- Joins a servo motor to the planetary reducer that turns a robot's wrist.
- Datum: reducer axis and the reducer's top face, z up.
- Reducer: a 54 mm spigot stands 2.5 mm above the face. Four M4 threads, 11 mm deep, lie on a 66 mm circle, the first 30° from x.
- Motor: its face must lie at z 26. It has an 80 mm pilot, four M6 screws on a 100 mm circle at 45°, and a 19 mm shaft.
- Between them turns a 36 mm clamp hub. Its M5 screw, whose head sweeps a radius of 20.4 mm, is tightened with a 4 mm key from the +y side, at x 13.5, z 14, after the motor is on.
- A neighbouring tower stands 46 mm from the axis on the +x side.
- Torque: 6 N m, 12 at peak.
- One for each robot, 60 a year.

The tower at 46 mm decides the plan: a 90 mm square block leaves 1 mm of air beside it and still holds the M6 threads, whose centres lie 35.4 mm out along each side. Height is fixed at 26 mm by the motor's face.

It is milled from aluminium 6061-T6, the motor's face first and then the reducer's. A recess for the 80 mm pilot on top and a 54.02 mm seat below, 3 mm deep, centre motor and reducer on one axis. A 44 mm bore gives the turning hub's rim 4 mm all round. The clamp screw's head stands out of the rim and passes the bore with 22 - 20.4 = 1.6 mm.

The M4 screws go in from above, before the motor. Their heads sink 14 mm, inside the pilot's circle, so the motor covers them. At 12 N m they share 12/0.033 = 364 N, about 90 N each.

An 8 mm hole from the +y side breaks into the bore in line with the clamp screw, so the key reaches it with the motor in place.

The model, in FreeCAD:

```python
"""Turn adapter. The reducer's top face, z 0 in the brief, lies at z 182 here, and the motor's face at z 208."""

import math
import FreeCAD as App
import Part
from FreeCAD import Vector


def sin(degrees):
    return math.sin(math.radians(degrees))


def cos(degrees):
    return math.cos(math.radians(degrees))


def tan(degrees):
    return math.tan(math.radians(degrees))


def polar(radius, angles):
    return [(radius * cos(a), radius * sin(a)) for a in angles]


def circle(radius, count, first=0):
    return polar(radius, [first + 360 * k / count for k in range(count)])


PITCH = {3: 0.5, 4: 0.7, 5: 0.8, 6: 1, 8: 1.25, 10: 1.5, 12: 1.75}
TAP_DRILL = {3: 2.5, 4: 3.3, 5: 4.2, 6: 5, 8: 6.8, 10: 8.5, 12: 10.2}
CLEARANCE = {3: 3.4, 4: 4.5, 5: 5.5, 6: 6.6, 8: 9, 10: 11, 12: 13.5, 16: 17.5}
COUNTERBORE = {4: 8, 5: 10, 6: 11, 8: 15, 10: 18, 12: 20}
LEAD = 0.5  # lead-in of seats and spigots
SLIP = 0.02  # play of a located fit, added to the reducer's seat
REDUCER_W = 90
REDUCER_TOP = 182
BLOCK_TOP = 208
TURN_ADAPTER_SCREWS = circle(33, 4, 30)
WRIST_SCREW_AT = (-13.5, 196)
WRIST_HUB_KEY, KEY_HOLE = (-WRIST_SCREW_AT[0], WRIST_SCREW_AT[1]), 8  # x and z of the key hole, in line with the clamp hub's screw, and its diameter; it enters from +y
WRIST_MOTOR_PILOT = 80
WRIST_MOTOR_HOLES = circle(50, 4, 45)
WAYS = {"+X": (1, 0, 0), "-X": (-1, 0, 0), "+Y": (0, 1, 0), "-Y": (0, -1, 0), "+Z": (0, 0, 1), "-Z": (0, 0, -1)}


def on(way, level, points=((0, 0),)):
    """Places on the face that looks that way; points in the two other coordinates."""
    k = "XYZ".index(way[1])
    turn = App.Rotation(Vector(0, 0, 1), Vector(*WAYS[way]))
    return [App.Placement(Vector(*p[:k], level, *p[k:]), turn) for p in points]


def round_solid(profile):
    """Revolves (radius, height) points about Z."""
    points = [Vector(r, 0, z) for r, z in profile]
    face = Part.Face(Part.makePolygon(points + points[:1]))
    return face.revolve(Vector(0, 0, 0), Vector(0, 0, 1), 360)


def sink(body, places, steps):
    """Cuts a round hole of (diameter, depth) steps at each place."""
    cutter = round_solid([(0, -steps[0][1]), *[(d / 2, -depth) for d, depth in steps], *([(0, -steps[-1][1])] if steps[-1][0] else [])])
    for place in places:
        body = body.cut(cutter.transformed(place.toMatrix()))
    return body


def point(d, depth):
    return [(d, depth), (0, depth + d / 2 / tan(70))]


def drilled(body, places, d, depth):
    return sink(body, places, [(d, 0), (d, depth)])


def seat(body, places, d, depth, lead=LEAD):
    return sink(body, places, [(d + 2 * lead, 0), (d, lead), (d, depth)])


def tapped(body, places, size, grip):
    """A thread for a screw that enters by grip; its core is blind."""
    thread = math.ceil(grip + 1.5 * PITCH[size])
    core = point(TAP_DRILL[size], thread + math.ceil(1.7 * PITCH[size]))
    return sink(body, places, [(size, 0), (size, thread), (TAP_DRILL[size], thread), *core])


def counterbored(body, places, size, head, depth):
    return sink(body, places, [(COUNTERBORE[size], 0), (COUNTERBORE[size], head), (CLEARANCE[size], head), (CLEARANCE[size], depth)])


def wrist_motor_face(body):
    body = seat(body, on("+Z", BLOCK_TOP), WRIST_MOTOR_PILOT, 4)
    body = drilled(body, on("+Z", BLOCK_TOP), 44, BLOCK_TOP - REDUCER_TOP + 10)
    return tapped(body, on("+Z", BLOCK_TOP, WRIST_MOTOR_HOLES), 6, 12)


adapter = Part.makeBox(REDUCER_W, REDUCER_W, BLOCK_TOP - REDUCER_TOP, Vector(-REDUCER_W / 2, -REDUCER_W / 2, REDUCER_TOP))
adapter = adapter.makeFillet(3, [e for e in adapter.Edges if e.BoundBox.ZLength > 1])
adapter = wrist_motor_face(adapter)
adapter = seat(adapter, on("-Z", REDUCER_TOP), 54 + SLIP, 3)
adapter = counterbored(adapter, on("+Z", BLOCK_TOP, TURN_ADAPTER_SCREWS), 4, 14, BLOCK_TOP - REDUCER_TOP)
adapter = drilled(adapter, on("+Y", REDUCER_W / 2, [WRIST_HUB_KEY]), KEY_HOLE, REDUCER_W / 2 - 12)  # for the key of the clamp hub

result = adapter.removeSplitter()
Part.show(result)
```
